A rubber safety edge runs round the vehicle's front and stops on each flat side of the steel skirt. Its cut ends need a cover. Measure from the rubber's end, backward, and from the skirt's face, outward.

The rubber is 32 mm high and 16 deep, with its long outer edges rounded by 7. On the left side only, a 3 mm lead leaves its end at mid-height, 11 mm out. It must turn into a grommet in the skirt, 19.5 mm back; the grommet's flange is 9 mm wide and 1 thick. The lead must be protected from knocks.

Don't stand out further than the rubber, and leave nothing that catches on a rack's leg when the vehicle reverses. I'd like one piece for both sides, 600 a year. The skirt is 1.5 mm sheet and can be drilled to suit.

Printing in nylon powder fits this one: 600 small pieces a year would hardly repay a mould, PA12 takes knocks, and the hidden channel costs nothing extra.

The block is as high and as deep as the rubber, 32 × 16 mm, and 35 mm long. To cover the grommet at 19.5, 26 mm would be long enough. But with its rear outer edge bevelled by only 7 mm, such a block would leave a square step of 9 mm on the skirt, and catch a rack's leg that slides along the skirt in reverse. So the bevel runs at 45° right down to the skirt, which takes the other 9 mm.

The long outer edges are rounded by 7 mm, like the rubber's. Left square, they would stand up to 2.9 mm proud of its rounding.

Inside, a channel 4 mm wide and 13.5 deep opens towards the rubber and the skirt. It takes the 3 mm lead at 11 mm out and leads it back to the grommet, under a 2.5 mm roof. A recess of 9.6 mm, 1.5 deep, clears the grommet's flange.

Two M4 screws, 15 mm apart, pass either side of the channel. Their heads are sunk 0.5 mm below the outer face, because flush ones would stand out where the rounding begins. The shape is symmetrical about mid-height, so the same cap, turned round, serves the right side, where the channel stays empty.

The part in FreeCAD (millimetres):

```python
"""Edge cap."""

import FreeCAD as App
import Part
from FreeCAD import Vector

SIDES = (-1, 1)  # either side of mid-height
CLEAR = {3: 3.4, 4: 4.5, 5: 5.5, 6: 6.6, 8: 9, 10: 11, 12: 12.5}
EDGE_Y = 316
EDGE_H = 32
EDGE_DEPTH = 16
EDGE_R = 7  # rounding of the rubber's long outer edges
EDGE_CAP_L = 35
EDGE_SCREW_IN = 13  # from the rubber's end
EDGE_SCREW_PITCH = 15
GROMMET_Y, GROMMET_HOLE, LEAD_WAY = EDGE_Y - 19.5, 6, (4, 13.5)  # lead of the safety edge


def prism(points, width):
    """Extrudes an outline of (x, z) points to a width centred on Y = 0."""
    corners = [Vector(x, -width / 2, z) for x, z in points]
    return Part.Face(Part.makePolygon(corners + corners[:1])).extrude(Vector(0, width, 0))


def make_edge_cap():
    """Ends the safety edge, and covers its lead. +X is toward the edge, whose end is at X = 13; Z = 0 is the skirt's face, and Y = 0 is mid-height."""
    front, rear = EDGE_SCREW_IN, EDGE_SCREW_IN - EDGE_CAP_L
    # the bevel runs down to the skirt, so that no step catches a rack's leg
    cap = prism([(rear, 0), (front, 0), (front, EDGE_DEPTH), (rear + EDGE_DEPTH, EDGE_DEPTH)], EDGE_H)
    # the rubber's section is the outer half of this
    rounded = Part.makeBox(EDGE_CAP_L, EDGE_H, 2 * EDGE_DEPTH, Vector(rear, -EDGE_H / 2, -EDGE_DEPTH))
    rounded = rounded.makeFillet(EDGE_R, [e for e in rounded.Edges if e.BoundBox.XLength > 1])
    cap = cap.common(rounded)

    cuts = []
    for s in SIDES:
        y = s * EDGE_SCREW_PITCH / 2
        cuts.append(Part.makeCylinder(CLEAR[4] / 2, EDGE_DEPTH + 2, Vector(0, y, -1)))
        cuts.append(Part.makeCylinder(4, 4.5 + 1, Vector(0, y, EDGE_DEPTH - 4.5)))
    cuts.append(prism([(front - 23, 0), (front, 0), (front, LEAD_WAY[1]), (front - 16, LEAD_WAY[1]), (front - 23, LEAD_WAY[1] - 7)], LEAD_WAY[0]))
    cuts.append(Part.makeCylinder((GROMMET_HOLE + 3.6) / 2, 1.5, Vector(GROMMET_Y - EDGE_Y + front, 0, 0)))
    return cap.cut(cuts).removeSplitter()


result = make_edge_cap()
Part.show(result)
```
